Half way along a hollow drive shaft, a sleeve must join two tubes of 29.92 mm outside and 25 mm bore, whose ends stand 50 mm apart, and carry their 35 N m of peak torque. It also holds a bronze bush, 18 mm bore, 22 mm outside and 18 mm long, in the middle of that gap, to centre a thinner shaft that runs inside. The bush goes in from one end after the tubes are joined on for good, and must come out again for service; the finished shaft is itself threaded through a 30 mm bush on assembly. We need 600 a year.

I weld the tubes on, and that heat would ruin a bush already in place, so the order of work shapes the bore. From the open end it is 22.5 mm, which lets the 22 mm bush slide down freely. It is then pressed into an 18 mm long seat in the middle and stops against a lip of 19.5 mm bore. The lip still passes the inner shaft, and a drift through it can push the bush back out.

Outside, the body is 29.8 mm, so it slips through the 30 mm bush. A 24.9 mm spigot enters each tube by 15 mm and lines the two up. Next to each spigot the body is bevelled at 45° down to 26 mm, so that the weld takes the tube's whole wall.

It is S355, which welds without trouble, and turned from thick-walled tube because most of the middle is hole. The whole piece is 80 mm long.

CAD program (build123d, mm):

```python
"""Bend shaft sleeve."""

import math
from typing import NamedTuple
from build123d import *

LEAD = 0.5  # lead-in chamfer of small seats; large ones take twice as much
DRILL_POINT = 0.6  # of 118 degrees: its length beside its radius
PORT, SMALL_PORT = 13.157, 9.728  # pipe threads Rp1/4 and Rp1/8, ISO 7-1
PITCH = {3: 0.5, 4: 0.7, 5: 0.8, 6: 1, 8: 1.25, 10: 1.5, 12: 1.75, 16: 2, PORT: 1.337, SMALL_PORT: 0.907}
TAP_DRILL = {3: 2.5, 4: 3.3, 5: 4.2, 6: 5, 8: 6.8, 10: 8.5, 12: 10.2, 16: 14, PORT: 11.8, SMALL_PORT: 8.8}


def spot(axis, u, v, level):
    """A point from its two coordinates across an axis and its level along it."""
    return Vector({"X": (level, u, v), "Y": (u, level, v), "Z": (u, v, level)}[axis])


def polar(radius, angle, centre=(0, 0)):
    return centre[0] + radius * math.cos(math.radians(angle)), centre[1] + radius * math.sin(math.radians(angle))


STUB_SPIGOT = 15
WELD_ROOT = 0.5
GUIDES = {"bend": (30, 35, 25), "flange": (18, 22, 18)}  # ISO 2795, in H7 seats
GUIDE_PASSAGE = 0.2
GUIDE_SLEEVE = 50  # between its seams
SHAFTS = {"roll": (43, 40, 32), "bend": (28, 25, 22.5), "flange": (16, 13, 0)}  # spline's teeth, tube's bore, stub's bore


def facing(origin, z_dir, x_dir=None, spin=0):
    return Plane(origin=origin, x_dir=x_dir, z_dir=z_dir).location * Rot(0, 0, spin)


def outline(corners):
    """A sketch through corners (u, v), or (u, v, radius) where one is rounded."""
    points = [Vector(c[:2]) for c in corners]
    bends = []
    for before, corner, after, given in zip(points[-1:] + points, points, points[1:] + points, corners):
        if len(given) == 2:
            bends.append([corner])
            continue
        back, on = (before - corner).normalized(), (after - corner).normalized()
        half = math.acos(back.dot(on)) / 2
        run, rise = given[2] / math.tan(half), given[2] / math.sin(half) - given[2]
        bends.append([corner + back * run, corner + (back + on).normalized() * rise, corner + on * run])
    return joined(bends)


def joined(bends):
    """A sketch of corners and three-point arcs, with straight lines from each to the next."""
    edges = []
    for bend, following in zip(bends, bends[1:] + bends):
        if len(bend) == 3:
            edges.append(Edge.make_three_point_arc(*bend))
        if (bend[-1] - following[0]).length > 1e-6:
            edges.append(Edge.make_line(bend[-1], following[0]))
    face = Face(Wire(edges))
    return face if face.normal_at().Z > 0 else -face


def turn(axis, profile, centre=(0, 0), mode=Mode.ADD):
    """Revolves a profile of (radius, level) corners about an axis through centre."""
    with BuildPart() as part:
        revolve(Plane.XZ * outline(profile), Axis.Z)
    return merged(facing(spot(axis, *centre, 0), spot(axis, 0, 0, 1), spot(axis, *polar(1, 101), 0)) * part.part, mode)


def merged(solid, mode):
    if mode != Mode.PRIVATE:
        add(solid, mode=mode)
    return solid


def drill_depth(holes):
    """How deep the drill's full diameter goes."""
    return holes.depth + 3 * PITCH[holes.d] if holes.tapped and not holes.through else holes.depth


def drill(*patterns):
    """Cuts patterns of holes; blind ones end in the drill's point."""
    tools = []
    for holes in patterns:
        r, core = holes.d / 2, (TAP_DRILL[holes.d] if holes.tapped else holes.d) / 2
        mouth = [(holes.seat[0] / 2, -1), (holes.seat[0] / 2, holes.seat[1]), (r, holes.seat[1])] if holes.seat else [(r, -1)]
        deep = drill_depth(holes)
        foot = [(0, deep)] if holes.through else [(core, holes.depth), (core, deep)] * holes.tapped + [(0, deep + DRILL_POINT * core)]
        tool = turn("Z", [(0, -1), *mouth, (r, holes.depth), *foot], mode=Mode.PRIVATE)
        tools += [facing(at, holes.along) * tool for at in holes.spots]
    add(tools, mode=Mode.SUBTRACT)


class Section(NamedTuple):
    """A turned piece: the (radius, z) corners of its outside and of its bore, both with z rising."""
    outside: list
    inside: list = ()


def stepped(start, *steps, inside=False, lead=LEAD):
    """Corners along steps of (diameter, up to z); each edge that stands out has a lead-in chamfer, but for those of a circlip's groove."""
    way, corners = -1 if inside else 1, []
    lengths = [b[1] - a for a, b in zip([start] + [s[1] for s in steps], steps)]
    for k, (d, end) in enumerate(steps):
        r = d / 2
        for z, other, turn_in in ((start, k - 1, 1), (end, k + 1, -1)):
            free = not 0 <= other < len(steps) or (way * (d - steps[other][0]) > 2 * lead + 0.4 and not is_groove(steps, lengths, other, way))
            corners += [(r - way * lead, z), (r, z + turn_in * lead)][::turn_in] if free and lengths[k] > 3 * lead else [(r, z)]
        start = end
    return corners


def is_groove(steps, lengths, k, way):
    return 0 < k < len(steps) - 1 and lengths[k] < 7 and all(way * (steps[j][0] - steps[k][0]) > 0 for j in (k - 1, k + 1))


def bored(start, *steps, lead=LEAD):
    return stepped(start, *steps, inside=True, lead=lead)


def turned(section):
    inside = section.inside or [(0, section.outside[0][1]), (0, section.outside[-1][1])]
    corners = section.outside + inside[::-1]
    turn("Z", [c for c, following in zip(corners, corners[1:] + corners) if c != following])


def tip_d(module, teeth):
    return module * (teeth + 2)


def shaft_d(shaft, under):
    return tip_d(1, SHAFTS[shaft][0]) - under * (shaft in GUIDES)


def weld_end(shaft, seam):
    """The corners of a collar's end and of its spigot. The collar is bevelled, so that the weld takes the tube's whole wall; the seam is dressed flush."""
    tube, tip = SHAFTS[shaft][1], shaft_d(shaft, GUIDE_PASSAGE) / 2
    root, inner = tube / 2 + WELD_ROOT, stepped(seam, (tube - 0.1, seam + STUB_SPIGOT))[2:]
    return [(tip, seam - tip + root), (root, seam), (inner[0][0], seam), *inner]


def guide_sleeve_section():
    """It lies about z = 0, and its bush comes from +z."""
    (inside, outside, length), passage, end = GUIDES["flange"], SHAFTS["bend"][2], weld_end("bend", GUIDE_SLEEVE / 2)
    half = end[-1][1]
    seat = bored(-half, (passage, -length / 2 - 5), (inside + 1.5, -length / 2), (outside, length / 2), lead=0.3)[:-1]
    return Section([(r, -z) for r, z in reversed(end)] + end, seat + bored(length / 2 + 2, (passage, half), lead=0.3)[1:])


def plain(section, *patterns):
    with BuildPart() as part:
        turned(section)
        if patterns:
            drill(*patterns)
    return part.part


result = plain(guide_sleeve_section())
```
